- Plain bearing at the crank end of a hand-turned worm shaft. It guides the shaft and takes its thrust in one direction.
- Datum: the end face of the steel sleeve that holds it.
- Sleeve: 30 mm H7 bore, 31 mm deep from that face. The bore is off centre, so the face's nearest edge is 26 mm from the shaft's axis.
- Shaft: nitrided and ground, 23.96 mm diameter. Its thread starts 3 mm outside the face.
- A flat steel collar on that thread turns with the shaft and bears towards the sleeve. It is screwed up until the end play is right.
- Thrust: 1.7 kN at the worst holding torque. Slow, intermittent turning.
- Oil arrives along the shaft from inside the sleeve.
- Yearly need: 120.

The bush has to guide a hard shaft and give the rotating collar something softer than the steel sleeve to rub on. A flanged bush in cast bronze CuSn12 does both in one piece.

The flange is 42 mm across, well inside the 26 mm radius available. Between its chamfers it offers about 830 mm², so 1.7 kN gives 2 MPa, low for oiled bronze. It is 3 mm thick, which brings the collar to the start of the shaft's thread.

The body is 30 mm long in a 31 mm recess. The flange therefore seats before the body can touch bottom, and the last millimetre holds oil. Outside it is 30.04 mm, a press fit in the H7 bore.

Pressing closes the bore by about the same amount. I turn it to 24.04 mm, to finish near 24.00 with 0.04 mm of running play. Bore and seat are turned in one chucking, so they are concentric.

The model, in build123d:

```python
"""Head bush."""

from build123d import *

STANDING = (Align.CENTER, Align.CENTER, Align.MIN)
SNUG = 0.04


def stepped(z, *steps, edge=0.5):
    """A turned outside as (r, z), from z through steps of (diameter, end); corners that face an end are chamfered."""
    points = []
    for k, (d, end) in enumerate(steps):
        r = d / 2
        points += [(r - edge, z), (r, z + edge)] if all(d > s[0] for s in steps[:k]) else [(r, z)]
        points += [(r, end - edge), (r - edge, end)] if all(d > s[0] for s in steps[k + 1:]) else [(r, end)]
        z = end
    return points


def bored(z, *steps, edge=0.5):
    """A turned bore as (r, z), from z through steps of (diameter, end), with chamfered mouths."""
    points = []
    for d, end in steps:
        points += [(d / 2, z), (d / 2, end)]
        z = end
    (r0, z0), (r1, z1) = points[0], points[-1]
    return [(r0 + edge, z0), (r0, z0 + edge), *points[1:-1], (r1, z1 - edge), (r1 + edge, z1)] if edge else points


JOURNAL = 24
HEAD_BUSH_D = 30
HEAD_BUSH_L = 30
THRUST_T = 3
HEAD_BUSH, HEAD_BUSH_BORE = stepped(-HEAD_BUSH_L, (HEAD_BUSH_D + SNUG, 0), (42, THRUST_T)), bored(-HEAD_BUSH_L, (JOURNAL + SNUG, THRUST_T))


def turn(outside, bore=None):
    """Revolves an outside and its bore about z."""
    inner = bore or [(0, outside[0][1]), (0, outside[-1][1])]
    with BuildSketch(Plane.XZ, mode=Mode.PRIVATE) as section:
        Polygon(*outside, *inner[::-1], align=None)
    revolve(section.sketch, Axis.Z)


def turned(outside, bore=None, *holes):
    with BuildPart() as piece:
        turn(outside, bore)
        drill(*holes)
    return piece.part


def drill(*groups):
    for h in groups:
        with Locations(*[Plane(p, z_dir=h.along) for p in h.places]):
            Cylinder(h.d / 2, h.depth, align=STANDING, mode=Mode.SUBTRACT)
            if h.fit == "tap" and not h.through:
                Cylinder((h.d - h.pitch) / 2, h.depth + 3 * h.pitch, align=STANDING, mode=Mode.SUBTRACT)
            if h.sink:
                Cylinder(h.sink[0] / 2, h.sink[1], align=STANDING, mode=Mode.SUBTRACT)
            if h.cone:
                Cone(h.cone / 2, 0, h.cone / 2, align=STANDING, mode=Mode.SUBTRACT)


result = turned(HEAD_BUSH, HEAD_BUSH_BORE)
```
